A robot thumb swings on this bracket, which turns between a bearing block ending 58.5 mm above the hand's mounting face and a housing starting at 87.3 mm; a 5 mm pivot enters from below, and a 5 mm shaft with flats 4 mm apart brings up to 1 N m from above. Measured forward from that swivel axis and up from the mounting face, the thumb segment, 18.2 mm wide at its ears and 23.5 mm above them, hinges at 7.3 and 71.3 mm on bushes of 4.5 mm, its drive pushes with 155 N on a 4 mm cross shaft at 12 and 62.7 mm through a 3 mm lug, and a link hangs on an M4 screw at 4.9 and 77.5 mm. The drive's flat lead, 4.5 mm wide, leaves through the rear at 79 mm, 5 mm off the axis on the side away from the link. The swing of 102° must end on a fixed 2.5 mm pin 10.7 mm from the axis, and the closed segment, leaning 42° forward, must be stopped where its two front edges press with 270 N each; 300 a year.

Both swivel bores, the hinge and the cross shaft must stay in line under load, so I mill one open-fronted box from 7075 and hard anodise it.

- The side plates are 2.2 mm thick and 18.6 mm apart, which leaves the segment's ears 0.2 mm each side.
- The 7 mm floor takes in 6.5 mm of the lower pivot. Less the bore's lead-in and the pivot's tapered end, that is a 5.7 mm press length. The roof is 3.8 mm thick, with a broached two-flat bore for the driving shaft.
- The cross shaft lies in a bar across the front, slotted 3.2 mm wide for the drive's lug.
- A boss on one side lengthens the link screw's thread to 4 mm.
- A window 4.2 mm wide and 7.5 mm high in the 2 mm rear wall lets the lead out on edge.

The flat rear face stands 5.5 mm behind the axis. It meets the fixed pin at both ends, 102° apart.

In notches above the hinge, two lands 1.4 mm thick meet the closed segment's front edges. They stop the segment itself, while the link holds the tip.

The part in CadQuery (millimetres):

```python
"""Bracket."""

import math
import cadquery as cq

HUB_PRESS = -0.02
LEAD_IN = 0.3
JOINT_PIN = 4
SOCKETS = {"index": (-22, 58.4), "middle": (-3.6, 58.4), "ring": (15.6, 58.4), "little": (26.6, 63.4), "swivel": (18.8, 83.7), "thumb": (-1.2, 79)}  # x, z of the motor leads' sockets in the hand; only the thumb's height is used here
CORNER = 2.1
BUSH_D = 4.5
SWIVEL_BEARING = (5, 11, 3, 12.5, 0.8)
HINGE, CROSS_SHAFT, LINK_ANCHOR = (7.3, 71.3), (12, 62.7), (4.9, 77.5)
THUMB_LEAN = 42
BRACKET_HALF, BRACKET_IN, BRACKET_REAR, BRACKET_WALL, BRACKET_TOP, BRACKET_ROOF, BRACKET_ROOF_END, BAR_R = 11.5, 9.3, -5.5, 2, 87, 83.2, 4.2, 3.5
NOTCH, NOTCH_R = (11.4, 83.6), 4
LAND_HALF, LAND_END, LAND_ROOT_R, LAND_TOP_R = 10.7, 14, 2, 1  # the shut thumb's stop, set back in the bracket's notches
FLEX_WINDOW, ROOF_BEVEL = (-5, SOCKETS["thumb"][1], 4.2, 7.5), 1  # x, z, width, height
ANCHOR_BOSS = 7
ANCHOR_FACE = 13.3
ANCHOR_THREAD = 4
THUMB_COVER_Y = -5.5
LUG_T = 3
SWIVEL_FLATS = 4


def turned(point, angle):
    c, s = math.cos(math.radians(angle)), math.sin(math.radians(angle))
    return point[0] * c - point[1] * s, point[0] * s + point[1] * c


def plus(a, b):
    return a[0] + b[0], a[1] + b[1]


def bearing_of(a, b):
    return math.degrees(math.atan2(b[1] - a[1], b[0] - a[0]))


def belt(wheels, x0, x1):
    """A plate inside a band laid anticlockwise round circles (y, z, r); it passes inside those of negative radius."""
    wheels = [(*w, 0)[:3] for w in wheels]
    normals = [math.atan2(b[1] - a[1], b[0] - a[0]) - math.acos((a[2] - b[2]) / math.dist(a[:2], b[:2])) for a, b in zip(wheels, wheels[1:] + wheels[:1])]
    path = cq.Workplane("YZ", origin=(x0, 0, 0))
    for i, ((u, v, r), come, go) in enumerate(zip(wheels, normals[-1:] + normals[:-1], normals)):
        sweep = (go - come) % math.tau if r > 0 else -((come - go) % math.tau)
        start, middle, end = [(u + r * math.cos(come + sweep * k), v + r * math.sin(come + sweep * k)) for k in (0, 0.5, 1)]
        path = path.lineTo(*start) if i else path.moveTo(*start)
        if r:
            path = path.threePointArc(middle, end)
    return path.close().extrude(x1 - x0)


def block(x0, x1, y0, y1, z0, z1):
    return cq.Workplane("XY", origin=(x0, y0, z0)).box(x1 - x0, y1 - y0, z1 - z0, centered=False)


def rod(point, d, x0=-15, x1=15):
    """A cylinder along x."""
    return cq.Workplane("YZ", origin=(x0, 0, 0)).moveTo(*point).circle(d / 2).extrude(x1 - x0)


def lead_in(x, point, d):
    """The cone that chamfers the mouth of a hole along x."""
    side = math.copysign(1, x)
    return cq.Solid.makeCone(d / 2 + 2 * LEAD_IN, d / 2, 2 * LEAD_IN, cq.Vector(x + side * LEAD_IN, *point), cq.Vector(-side, 0, 0))


def shut_land(reach):
    """A web in the bracket's notch. Its edge leaves the slope in a fillet, and the front of the shut segment lies on it."""
    slope = math.radians(bearing_of(HINGE, NOTCH) + THUMB_LEAN) - math.acos((reach + NOTCH_R) / math.dist(HINGE, NOTCH))
    y = THUMB_COVER_Y + LAND_ROOT_R
    root = plus(HINGE, turned((y, (reach + LAND_ROOT_R - y * math.cos(slope)) / math.sin(slope)), -THUMB_LEAN))
    end = plus(HINGE, turned((THUMB_COVER_Y, LAND_END), -THUMB_LEAN))
    return belt([(*HINGE, reach), (*root, -LAND_ROOT_R), end, (end[0] - LAND_TOP_R, BRACKET_TOP - LAND_TOP_R, LAND_TOP_R), (0, BRACKET_TOP)], BRACKET_IN, LAND_HALF)


bottom, floor, front = CROSS_SHAFT[1] - BAR_R, CROSS_SHAFT[1] + BAR_R, CROSS_SHAFT[0] + BAR_R

# body, with the stops in its notches and its rear corners rounded
land = shut_land(front - HINGE[0])
part = (
    belt([(BRACKET_REAR + 1.5, bottom + 1.5, 1.5), (*CROSS_SHAFT, BAR_R), (*HINGE, front - HINGE[0]), (*NOTCH, -NOTCH_R), (7.3, BRACKET_TOP), (BRACKET_REAR + 1, BRACKET_TOP - 1, 1)],
         -BRACKET_HALF, BRACKET_HALF)
    .union(land)
    .union(land.mirror("YZ"))
    .intersect(block(-BRACKET_HALF, BRACKET_HALF, BRACKET_REAR, 20, 50, 90).edges("|Z and <Y").fillet(2))
)

# space between the cheeks, under the roof and round the cross bar
part = (
    part.cut(block(-BRACKET_IN, BRACKET_IN, BRACKET_REAR + BRACKET_WALL, 20, floor, BRACKET_ROOF).edges("|Y").fillet(CORNER))
    .cut(block(-BRACKET_IN, BRACKET_IN, BRACKET_ROOF_END, 20, floor + 5, 90))
    .cut(block(-BRACKET_IN, BRACKET_IN, CROSS_SHAFT[0], 20, CROSS_SHAFT[1], floor + 3).cut(rod(CROSS_SHAFT, 2 * BAR_R)))
    .cut(block(-LUG_T / 2 - 0.1, LUG_T / 2 + 0.1, CROSS_SHAFT[0] - BAR_R - 0.3, 20, 50, floor + 1))
)

# bevel on the roof's front edge
bevel = (
    cq.Workplane("YZ", origin=(CORNER - BRACKET_IN, 0, 0))
    .polyline([(BRACKET_ROOF_END - ROOF_BEVEL, BRACKET_ROOF), (BRACKET_ROOF_END, BRACKET_ROOF), (BRACKET_ROOF_END, BRACKET_ROOF + ROOF_BEVEL)])
    .close()
    .extrude(2 * (BRACKET_IN - CORNER))
)
part = part.cut(bevel)

# outer sides: hollow, anchor boss and grooves
hollow = cq.Workplane("XY", origin=(-BRACKET_HALF - 4.5, 2, bottom + 2)).circle(5).extrude(90 - bottom - 2)
groove = block(BRACKET_HALF - 0.4, 15, -3.9, -0.7, 72, 85).edges("|X").fillet(1.55)
part = (
    part.cut(hollow)
    .union(rod(LINK_ANCHOR, ANCHOR_BOSS, BRACKET_HALF, ANCHOR_FACE))
    .cut(groove)
    .cut(groove.mirror("YZ"))
)

# holes along x
part = (
    part.cut(rod(HINGE, BUSH_D))
    .cut(lead_in(-BRACKET_HALF, HINGE, BUSH_D))
    .cut(lead_in(BRACKET_HALF, HINGE, BUSH_D))
    .cut(rod(CROSS_SHAFT, JOINT_PIN))
    .cut(lead_in(BRACKET_HALF, CROSS_SHAFT, JOINT_PIN))
    .cut(rod(LINK_ANCHOR, ANCHOR_THREAD, 0, 15))
)

# swivel: a round hole with a lead-in below, two flats in the roof
swivel_d, swivel_flats = SWIVEL_BEARING[0] + HUB_PRESS, SWIVEL_FLATS + HUB_PRESS
swivel_hole = (
    cq.Workplane("XZ", origin=(0, 0, bottom))
    .polyline([(0, 0), (swivel_d / 2 + LEAD_IN, 0), (swivel_d / 2, LEAD_IN), (swivel_d / 2, floor - bottom), (0, floor - bottom)])
    .close()
    .revolve(360, (0, 0), (0, 1))
)
two_flats = (
    cq.Workplane("XY", origin=(0, 0, BRACKET_ROOF))
    .circle(swivel_d / 2)
    .extrude(BRACKET_TOP - BRACKET_ROOF)
    .intersect(block(-swivel_d, swivel_d, -swivel_flats / 2, swivel_flats / 2, BRACKET_ROOF - 1, BRACKET_TOP + 1))
)
part = part.cut(swivel_hole).cut(two_flats)

# window in the rear wall
u, v, width, height = FLEX_WINDOW
part = part.cut(block(u - width / 2, u + width / 2, -10, 0, v - height / 2, v + height / 2).edges("|Y").fillet(2.05))

result = part
```
